- Driven by air, this part strikes a dot into steel plate at 1,100 °C; a spring brings it back.
- Datum: top face of its steel block at z = 0, z up. Bore 8 H7 down to z = -89, its floor at z = -90, then a 4.5 mm hole to the nose at z = -106.
- Above: a gasket with a 7 mm hole, then a plate at z = 1.25 with a 2.5 mm air port. The return must end on that plate, not on the gasket.
- Spring: 7.2 mm outside, 6.0 mm inside, standing on the bore's floor. 28 mm long when fitted, about 10 mm when solid; it must never go solid.
- Target: 8 mm below the nose. At rest the tip stays inside the nose.
- Air at 6 bar; a blow of about 0.2 J.
- Tip up to 250 °C, in scale and moist air.
- 420 a year, plus spares.

The tip works at 250 °C in moist air, so it has to stay hard and not rust. Stainless 420, hardened and tempered hot, does both. Piston and point are one piece, because a joint would take every blow.

From the top: a 6 mm heel passes through the gasket and lands on the plate. The piston is 7.96 mm, ground, and 61 mm long, so it guides well and leaks little past 0.04 mm of play. A 5.7 mm neck centres the spring. It ends 14 mm above the bore's floor and lands there if no plate is below, while the spring is still 14 mm long.

The 4 mm shank clears its hole by a quarter of a millimetre a side. It ends in a 90° point with a 0.5 mm flat, 1 mm inside the nose, so the flight is 9 mm.

All features are round and coaxial, so it is turned from rod.

CAD program (OpenSCAD, mm):

```openscad
// Stamping pin.

$fn = 96;

PLAY = 0.04;
GASKET_SEAT = 1.25;
PISTON = 8;
PISTON_LONG = 62;
PIN_NECK = 5.7;
PIN_D = 4;
PIN_LONG = 105;
PISTON_BORE = 90;
PIN_STROKE = 14;
PIN_HEEL = 6;  // the heel passes through the gasket and lands on the channel plate
PISTON_TOP = -0.75;
CHAMFER = 0.5;

// Revolves corners [diameter, z] about the z axis.
module turned(profile) {
    rotate_extrude()
        polygon([for (corner = profile) [corner[0] / 2, corner[1]]]);
}

piston = PISTON - PLAY;
shoulder = PIN_STROKE - PISTON_BORE;  // with no plate under it, the neck lands before the spring is solid

turned([
    [0, GASKET_SEAT],
    [PIN_HEEL, GASKET_SEAT],
    [PIN_HEEL, PISTON_TOP],
    [piston - 2 * CHAMFER, PISTON_TOP],
    [piston, PISTON_TOP - CHAMFER],
    [piston, -PISTON_LONG],
    [PIN_NECK, -PISTON_LONG],
    [PIN_NECK, shoulder],
    [PIN_D, shoulder],
    [PIN_D, 1.75 - PIN_LONG],
    [0.5, -PIN_LONG],
    [0, -PIN_LONG]
]);
```
